In a scooter's hub motor the magnets turn round a fixed stator. Their magnetic circuit must be closed behind them, inside an aluminium wheel rim. Positions run along the axle from the tyre's middle, positive outward.

- Rim: bore 114 mm, open at the inner end, shoulder at +18 mm. A cover's spigot reaches in to -15 mm.
- Stator: 103 mm across.
- Air gap: 0.5 mm.
- Thirty magnets, 2.5 mm thick, from -9 to +16 mm, bonded in place with a 0.05 mm glue line.
- Peak torque: 15 N·m, in both directions, passed from the magnets to the rim.
- Temperature: up to 100 °C.
- Quantity: 200,000 a year.

Stator, gap and magnets add up to 103 + 1 + 5 = 109 mm, and the glue line behind the magnets makes that 109.1 mm. That is the ring's bore: at 109 mm the air gap would be only 0.45 mm. The rim leaves a wall of about 2.5 mm, and it has to be a magnetic steel. Plain S235 does that cheaply.

The outside is 114.1 mm, a 0.1 mm press in the rim. Heat works against it: aluminium grows about 10 millionths per kelvin more than steel, so an 80 K rise opens the fit by 0.09 mm. The outside is therefore knurled, and the knurl carries the 15 N·m, or 263 N at the rim's bore, when the press has nearly gone.

The ring runs from -10 to +18 mm, so it covers the magnets at both ends, seats on the shoulder and stays 5 mm clear of the cover. A 0.6 mm chamfer leads it into the bore. It is turned, knurled and bored from thick tube in one holding, which keeps the air gap even.

The part in OpenSCAD (millimetres):

```openscad
// Rotor flux ring. The outside is drawn smooth; its knurl is 0.2 mm deep.

$fn = 360;

rim_bore_r = 57;
flux_from = -10;
flux_to = 18;
flux_bore_r = 54.55;  // the bore has room for the magnets' glue line
flux_press = 0.1;
chamfer = 0.6;

outer = rim_bore_r + flux_press / 2;

module ring() {
    rotate_extrude()
        polygon([
            [flux_bore_r, flux_from],
            [outer, flux_from],
            [outer, flux_to - chamfer],
            [outer - chamfer, flux_to],
            [flux_bore_r, flux_to]
        ]);
}

ring();
```
